- Half of a small air piston. Two alike sit on one rod, one each side of a collar, and hold a packing between them.
- Datum: the collar's side face.
- Rod 6.03 mm where the halves sit; collar 6.5 mm across and 1.8 wide.
- Packing: 6.5 inside, 10 outside, 1.4 wide. It must not be overstretched when fitted.
- Cylinder bore 10 mm, hard anodised; the rod is guided at both ends.
- The cylinder is 27 mm long inside and the stroke is 10 mm. One half carries a sensor magnet of 9 x 6.1 x 3 mm on its outer face, and a bumper 1.5 mm thick lies at each end of the whole.
- Air at 0.6 MPa acts from either side. Through the packing it pushes one half away from the collar with 27 N.
- 1,200 a year.

A one-piece piston would need the packing drawn over a land of nearly 10 mm, half as wide again as its own 6.5 mm. With two halves the packing goes over the collar unstretched, and the collar's width makes the groove.

The length follows from the cylinder: 27 less 10 of stroke, 3 for the bumpers and 3 for the magnet leaves 11 mm. Less the collar, that is 4.6 mm a half.

Brass turns fast from bar, does not disturb the magnet, and is kind to the bore if it should touch. The land beside the packing is 9.8 mm across and 2 mm long, 0.1 mm clear all round. The rest is 9 mm, like the magnet.

The bore is reamed to 6 mm, a press fit of 0.03 mm on the rod. Even at a contact pressure of only 20 MPa and a friction of 0.1, it holds about 170 N against the 27 N. Small chamfers at both ends of the bore start the press.

The model, in CadQuery:

```python
"""Gripper piston. One half; z = 0 lies on the rod's collar."""

import cadquery as cq

SIDES = (-1, 1)
SMALL_EDGE = 0.2  # lead-ins of holes, spigots and shaft ends
SHOULDER_EDGE = 0.1
PISTON_Z, PISTON_D, PISTON_TAIL_D, PISTON_BORE_D, PISTON_LAND = (-7, 4), 9.8, 9, 6, 2
COLLAR_L = 1.8
COLLAR_Z = [sum(PISTON_Z) / 2 + s * COLLAR_L / 2 for s in SIDES]
PISTON_L = PISTON_Z[1] - COLLAR_Z[1]

result = (
    cq.Workplane("XY")
    .circle(PISTON_D / 2)
    .extrude(PISTON_LAND)
    .faces("<Z")
    .chamfer(SMALL_EDGE)
    .faces(">Z")
    .workplane()
    .circle(PISTON_TAIL_D / 2)
    .extrude(PISTON_L - PISTON_LAND)
    .faces(">Z")
    .workplane()
    .hole(PISTON_BORE_D)
    .edges("%CIRCLE")
    .edges(cq.selectors.RadiusNthSelector(0))
    .chamfer(SHOULDER_EDGE)
)
```
